Inside a site robot's cabinet, one upright part must carry the electrics and also wall them off from the wet side, where the mast moves. The opening is 546 mm wide and 562 mm high above the deck, with top corners of 63 mm radius; up to 50 mm above the deck, skirts take 3 mm more on each side. Six M6 threads stand 215 mm left and right of centre, 80, 300 and 520 mm up. It carries ten bought units with two M4 screws each, the largest 140 × 90 mm, and a relay board with holes 120 × 75 mm apart, 2.5 kg in all. They give off about 30 W, and the cabinet has no vents. Eight cables pass through, seven in M16 glands and one in M20. We build 200 robots a year.

With no vents, the heat has to leave through the wall itself, so I make it of aluminium. Its wet side offers about 0.29 m². Bare aluminium radiates little, so I count on 4.3 W/m²K, at which 30 W warms it by some 24 K, an estimate to be tested. If that proves too warm, paint on the wet side raises the figure to about 8 W/m²K and brings the rise down to some 13 K.

The outline follows the opening with 4 mm to spare all round, including the steps at the skirts. That keeps the plate clear of welded sheet that is never quite true, and leaves a gap that foam tape can close. At 4.76 mm, 5052 is stiff enough to stand on six screws and thick enough for M4 threads, so the units need no nuts behind.

It is laser cut flat, and the small holes are drilled and tapped in a jig. The gland holes, seven of 16.2 mm and one of 20.2 mm, lie in one row 263 mm above the deck. Four 4.2 mm holes take pressed standoffs for the relay board.

The model, in FreeCAD:

```python
"""Mounting plate. It follows the hood, carries the electrics on one face and gives their heat to the air on the other; the origin is on the deck and y runs up, but GLAND_Z, PANEL_SCREW_Z and the heights in MODULES and BOARD_AT count from the floor."""

import math

import FreeCAD as App
import Part
from FreeCAD import Vector

SIDES = (-1, 1)


def grid(x, y, centre=(0, 0)):
    """The four corners of a rectangle x by y."""
    return [(centre[0] + i * x / 2, centre[1] + j * y / 2) for i in SIDES for j in SIDES]


def row(count, pitch, centre=0):
    return [centre + (k - (count - 1) / 2) * pitch for k in range(count)]


SHEET = 1.9
FLAT = 3.04
PANEL_T = 4.76
DECK_T = 9.53
CLEAR = {3: 3.4, 4: 4.5, 5: 5.5, 6: 6.6, 8: 9, 10: 11}
CASTOR_H = 235
WIDTH = 550
DECK_TOP = CASTOR_H + DECK_T
SKIRT_X = WIDTH / 2 - SHEET
SKIRT_H = 60  # its top lies under the hood
TOWER_X = 215
HOOD_TOP = 808
HOOD_R = 65
PANEL_PLAY = 0.2
CABINET_H, PANEL_GAP = HOOD_TOP - SHEET - DECK_TOP, 4  # the mounting plate walls the electrics off from the mast
GLAND_THREAD = 16
MOTOR_GLAND_THREAD = 20
GLAND_Z = 508
GLAND_X = dict(motor=-100, encoder=-62, slack=-22, home=18, mast=53, plumb=88, level=123, brake=158)
SMALL_GLAND_X = [x for name, x in GLAND_X.items() if name != "motor"]
PANEL_SCREW_Z = row(3, 220, 545)
PANEL_SCREWS = [(s * TOWER_X, z) for s in SIDES for z in PANEL_SCREW_Z]
MODULE_EAR = 12
MODULES = {  # x, height above the floor, then the unit's width, height, depth, cooling fins
    "Servo drive": (-115, 722, 140, 90, 40, 12),
    "Controller": (45, 722, 110, 90, 60, 0),
    "Converter": (160, 722, 60, 74, 32, 6),
    "Braking resistor": (-130, 628, 100, 36, 20, 9),
    "Terminal strip": (-5, 628, 80, 22, 20, 0),
    "Contactor": (-150, 552, 50, 48, 60, 0),
    "Main fuse": (-50, 552, 60, 24, 26, 0),
    "Fuse block": (26, 552, 36, 30, 26, 0),
    "Safety relay": (-228, 695, 23, 99, 114, 0),
    "Harness socket": (-222, 590, 36, 40, 30, 0),
}
MODULE_SCREWS = [(x + s * (w + MODULE_EAR) / 2, z) for x, z, w, *_ in MODULES.values() for s in SIDES]
BOARD_AT = (125, 580)
BOARD_HOLES = (120, 75)
STANDOFF_D = 4.2


def arch(width, height, radius):
    """The hood's outline, hanging from the origin: square below, with round shoulders."""
    x = width / 2
    bend = radius * (1 - math.sqrt(0.5))
    low_left, low_right = Vector(-x, -height, 0), Vector(x, -height, 0)
    right, top_right = Vector(x, -radius, 0), Vector(x - radius, 0, 0)
    top_left, left = Vector(radius - x, 0, 0), Vector(-x, -radius, 0)
    edges = [
        Part.LineSegment(low_left, low_right),
        Part.LineSegment(low_right, right),
        Part.Arc(right, Vector(x - bend, -bend, 0), top_right),
        Part.LineSegment(top_right, top_left),
        Part.Arc(top_left, Vector(bend - x, -bend, 0), left),
        Part.LineSegment(left, low_left),
    ]
    return Part.Face(Part.Wire([e.toShape() for e in edges]))


def cabinet_section(inset):
    """The room between deck, skirts and hood, made smaller all round."""
    section = arch(2 * (SKIRT_X - inset), CABINET_H - 2 * inset, HOOD_R - SHEET - inset)
    section = section.translated(Vector(0, CABINET_H - inset, 0))
    x, y = SHEET + FLAT + inset, SKIRT_H - DECK_T + inset
    notches = [Part.makePlane(2 * x, 2 * y, Vector(s * WIDTH / 2 - x, -y, 0)) for s in SIDES]
    return section.cut(notches).Faces[0]


plate = cabinet_section(PANEL_GAP).extrude(Vector(0, 0, PANEL_T))

holes = []
for spots, size in ((PANEL_SCREWS, CLEAR[6]), (MODULE_SCREWS, 4), (grid(*BOARD_HOLES, BOARD_AT), STANDOFF_D),
                    ([(x, GLAND_Z) for x in SMALL_GLAND_X], GLAND_THREAD + PANEL_PLAY), ([(GLAND_X["motor"], GLAND_Z)], MOTOR_GLAND_THREAD + PANEL_PLAY)):
    for x, z in spots:
        holes.append(Part.makeCylinder(size / 2, PANEL_T + 2, Vector(x, z - DECK_TOP, -1)))

result = plate.cut(holes)
Part.show(result)
```
